With this knob a fitter in gloves sets a hoist to lift, neutral or lower, by turning it about 35 degrees to either side against a detent of up to 0.5 N m. It sits on a round shaft of 11.95 mm that stands 10.3 mm out of the lever's face and has a 4 mm cross hole, 5.3 mm above that face and square to the lever's length, for a spring pin 26 mm long. Toward the pivot, a handwheel turns 19 mm from the shaft's axis; toward the grip, rivet heads stand 1.3 mm above the face from about 40 mm out. The hoist gets knocked about outdoors, and 6,000 knobs are needed a year.

Gloves want a long, blunt handle. A paddle 38 mm long, 13.5 mm wide and 16 mm high reaches 55 mm from the axis and points along the lever in neutral, so its position shows the setting. At 40 mm out, the detent takes about 13 N. All its edges are rounded by 6 mm.

The boss is 28 mm across, which leaves 5 mm to the handwheel and covers the 26 mm pin. Its blind hole is 10.5 mm deep, so the shaft's end does not show. The paddle's underside lies 3 mm above the boss's, and it swings clear over the rivet heads.

Cast steel stands the knocks, and investment casting gives this rounded shape in one piece. The neck, 10 x 9 mm, freezes before the thicker paddle, so the paddle gets a riser of its own. Only the two holes are drilled.

The model, in CadQuery:

```python
"""Selector. Heights count from the boss's underside, which sits 0.3 mm above the lever's face."""

import cadquery as cq

SELECTOR_D = 28
SELECTOR_L = 55
SELECTOR_SHAFT = 12
SELECTOR_PIN_Z = 5

SELECTOR_H = 16
PADDLE_L, PADDLE_W, PADDLE_Z = 38, 13.5, 11
PADDLE_X = SELECTOR_L - PADDLE_L / 2


def selector_body():
    knob = cq.Workplane("XY").circle(SELECTOR_D / 2).extrude(SELECTOR_H).faces(">Z").edges().fillet(1.5)
    paddle = (
        cq.Workplane("XY")
        .box(PADDLE_L, PADDLE_W, SELECTOR_H)
        .edges()
        .fillet(6)
        .translate((PADDLE_X, 0, PADDLE_Z))
    )
    neck = cq.Workplane("YZ", origin=(10, 0, 9)).rect(10, 9).extrude(15).edges("|X").fillet(3)
    return knob.union(neck).union(paddle)


shaft = cq.Workplane("XY").circle(SELECTOR_SHAFT / 2).extrude(10.5)
pin = cq.Workplane("XZ", origin=(0, 0, SELECTOR_PIN_Z)).circle(2).extrude(SELECTOR_D, both=True)

result = selector_body().cut(shaft).cut(pin)
```
